The hollow cast column of a robot arm, 178 mm across and open underneath, needs a flat base that closes it and bolts it to a steel plate. From the column's axis, the casting offers four M8 threads, 16 deep, on a 150 mm circle at 45°, and the steel plate offers four M10 threads at ±84 mm; two 6 mm pins, at 0, −75 and at 10, 75, pass through into both. A disc 224 mm across turns overhead, its underside 160 mm above the steel plate, yet the M10 bolts must be tightened past it with a straight key; a stop tilts the joint, for which 400 N m is allowed with a margin, and one hundred are needed yearly.

Two sets of screws work in opposite directions here. The M8 screws go up into the column before the arm is set down, so their heads must vanish: 14 mm counterbores, 9 deep, hide them 1 mm inside the underside. That leaves 7 mm under the heads in a plate 16 thick. At 106 mm spacing, 400 N m pulls about 1.9 kN on each of two screws.

The M10 bolts come from above. Their centres lie 118.8 from the axis and the disc's edge at 112, so an 8 mm hexagon key, 4.6 in radius, passes. That sets the plate at 190 square.

It is 6061 plate, laser-cut, with 18 mm spot faces for the M10 heads. One pin hole is reamed. The other is a slot, 10 × 6.1, so the pins locate without fighting each other. It is anodised black.

The model, in OpenSCAD:

```openscad
// Foot.

$fn = 96;
eps = 0.01;

CLEAR_M8 = 9;
CLEAR_M10 = 11;

FOOT = 190;
FOOT_T = 16;
FOOT_CORNER = 10;
FOOT_SINK = 14;
FOOT_SEAT = 9;
FOOT_BOLTS = [for (x = [-84, 84], y = [-84, 84]) [x, y]];  // a straight key passes the disc overhead to the bolts
FOOT_SCREWS = [for (a = [45 : 90 : 315]) 150 / 2 * [cos(a), sin(a)]];
FOOT_PINS = [[0, -75], [10, 75]];
PIN = 6;
PIN_SLOT = [10, 6.1];
BOLT_SINK = 18;
BOLT_SEAT = 14;

module rounded_square(size, r) {
    offset(r) square(size - 2 * r, center = true);
}

module drilled(d, points, z0, z1) {
    for (p = points)
        translate([p[0], p[1], z0]) cylinder(d = d, h = z1 - z0);
}

module slot(length, width) {
    hull()
        for (x = [-1, 1] * (length - width) / 2)
            translate([x, 0]) circle(d = width);
}

// One pin locates the arm; the second clocks it in a slot.
module foot_slot() {
    translate(FOOT_PINS[1]) rotate(90) slot(PIN_SLOT[0], PIN_SLOT[1]);
}

difference() {
    linear_extrude(FOOT_T) rounded_square(FOOT, FOOT_CORNER);
    drilled(CLEAR_M10, FOOT_BOLTS, -eps, FOOT_T + eps);
    drilled(CLEAR_M8, FOOT_SCREWS, -eps, FOOT_T + eps);
    drilled(FOOT_SINK, FOOT_SCREWS, -eps, FOOT_SEAT);
    drilled(BOLT_SINK, FOOT_BOLTS, BOLT_SEAT, FOOT_T + eps);
    drilled(PIN, [FOOT_PINS[0]], -eps, FOOT_T + eps);
    translate([0, 0, -eps]) linear_extrude(FOOT_T + 2 * eps) foot_slot();
}
```
